- Holds three 18650 cells down in the battery tray of a small rover; five a year.
- The cells lie side by side at 18.6 mm pitch, 46 g each. Their tops are 18.4 mm above the tray's floor.
- Two posts of 7.5 mm diameter stand outside them, 66 mm apart, with tops 19.5 mm above the floor. Each has a 3.4 mm through-hole for an M3 screw.
- A foam pad, 10 mm wide and 1.5 mm thick when free, goes between clamp and cells.
- A deck lies 10 mm above the posts, and wires share that space. The clamp must come off from below with the deck in place.
- Shock: 10 g upward, 13.5 N over the three cells.

With a deck overhead, no nut or screw head on top could be reached. The bar therefore carries the threads itself: a 4 mm hole at each end takes a melted-in M3 insert, and the screws come up through the posts.

A plain bar with round ends is enough, 76 x 10 x 4 mm. It rests on the posts 1.1 mm above the cells, so the pad is squeezed by 0.4 mm and the screws can't crush anything.

Each cell pushes with 4.5 N, one at mid-span and one 18.6 mm to either side, so the moment is 6.75 x 33 - 4.5 x 18.6 = 139 N mm. The middle section sees 139 / 26.7 = 5.2 MPa and sags about 0.6 mm.

Four millimetres also gives the inserts their full length and leaves 6 mm above the bar for wires. It is printed flat and solid in PETG.

The part in build123d (millimetres):

```python
"""Cell clamp. z counts from the ground under the rover: the tray's floor is at z = 8.5, the posts' tops are at z = 28.
With the cells' wiring freed from the deck and the clamp's screws undone from below, clamp and cells slide out together at the rover's tail."""

from build123d import *

CLAMP_W = 10
CLAMP_X = 33
CLAMP_Z = 28
CLAMP_H = 4
INSERT_D = 4

with BuildPart() as clamp:
    with BuildSketch(Plane.XY.offset(CLAMP_Z)):
        SlotCenterToCenter(2 * CLAMP_X, CLAMP_W)
        with GridLocations(2 * CLAMP_X, 0, 2, 1):
            Circle(INSERT_D / 2, mode=Mode.SUBTRACT)
    extrude(amount=CLAMP_H)

result = clamp.part
```
